Under each side of our boat a skeg, an 8 mm upright plate, protects the propeller. It gets broken and must be replaceable, yet no bolt may go through the hull. I need the part that holds it, one on each face of the plate, four a boat and 800 a year.

The hull above is ASA, level for 20 mm to either side of the skeg's middle plane and for the skeg's whole length of 226 mm. The skeg's top edge touches it. The skeg has three 4.5 mm holes for M4 bolts at 65 mm pitch, 11 mm below the hull.

When she grounds, half her loaded weight, 180 N, can push on the skeg's sole, upwards or backwards, 116 mm below the hull. The upward part goes straight into the hull. Everything is under water, among weed.

An angle does this: one leg bonded to the hull, the other bolted to the skeg. In ASA it bonds to the ASA hull, and it can be sawn from an extruded angle and drilled in a jig, so 800 a year need no mould.

The upper leg is 15 mm wide. With half the skeg's thickness that reaches 19 mm from the middle plane, inside the level 20. At 190 mm long it has 2,850 mm² of bond, so 180 N backwards is only 0.03 MPa of mean shear over the pair. The length matters more for tipping: the sole is 105 mm below the bolts, so 180 N there is 19 N m, and the end bolts, 130 mm apart, hold that with about 145 N each, up or down. With 60 N each of the backward push, that makes about 160 N a bolt.

The hanging leg is 20 mm deep, which leaves 6.75 mm below the edge of the 4.5 mm holes. Both legs are 3 mm thick. The ends are cut at 45 degrees, so weed meets a slope and not a square step.

CAD program (build123d, mm):

```python
"""Skeg cleat. An angle with mitred ends, bonded under the hull, so that no bolt passes through it.

z = 0 is the hull's underside, and y = 0 the skeg's face, 4 mm from its middle plane.
"""

from build123d import *

ACROSS = (0, 1, 0)
HANGING = (Align.CENTER, Align.CENTER, Align.MAX)
CLEAT_L = 190
CLEAT = (15, 20)
CLEAT_T = 3
SKEG_BOLT_PITCH = 65
SKEG_BOLT_DROP = 11
SKEG_HOLE = 4.5


def facing(point, way):
    return Plane(point, z_dir=way).location


CLEAT_HOLES = [facing((k * SKEG_BOLT_PITCH, CLEAT_T, -SKEG_BOLT_DROP), ACROSS) for k in (-1, 0, 1)]


def outline(plane, *points):
    with BuildSketch(plane) as sketch:
        Polygon(*points, align=None)
    return sketch.sketch


def drill(places, d, depth, above=0):
    """Flat-bottomed holes that start above each place and go down its z."""
    with Locations(*places), Locations((0, 0, above)):
        Cylinder(d / 2, depth + above, align=HANGING, mode=Mode.SUBTRACT)


def cleat_section():
    width, depth = CLEAT
    return [(0, 0), (0, -depth), (CLEAT_T, -depth), (CLEAT_T, -CLEAT_T), (width, -CLEAT_T), (width, 0)]


(width, depth), half = CLEAT, CLEAT_L / 2
with BuildPart() as cleat:
    extrude(outline(Plane.YZ, *cleat_section()), half, both=True)
    extrude(outline(Plane.XZ, (-half, 0), (depth - half, -depth), (half - depth, -depth), (half, 0)), width, both=True, mode=Mode.INTERSECT)
    drill(CLEAT_HOLES, SKEG_HOLE, CLEAT_T)

result = cleat.part
```
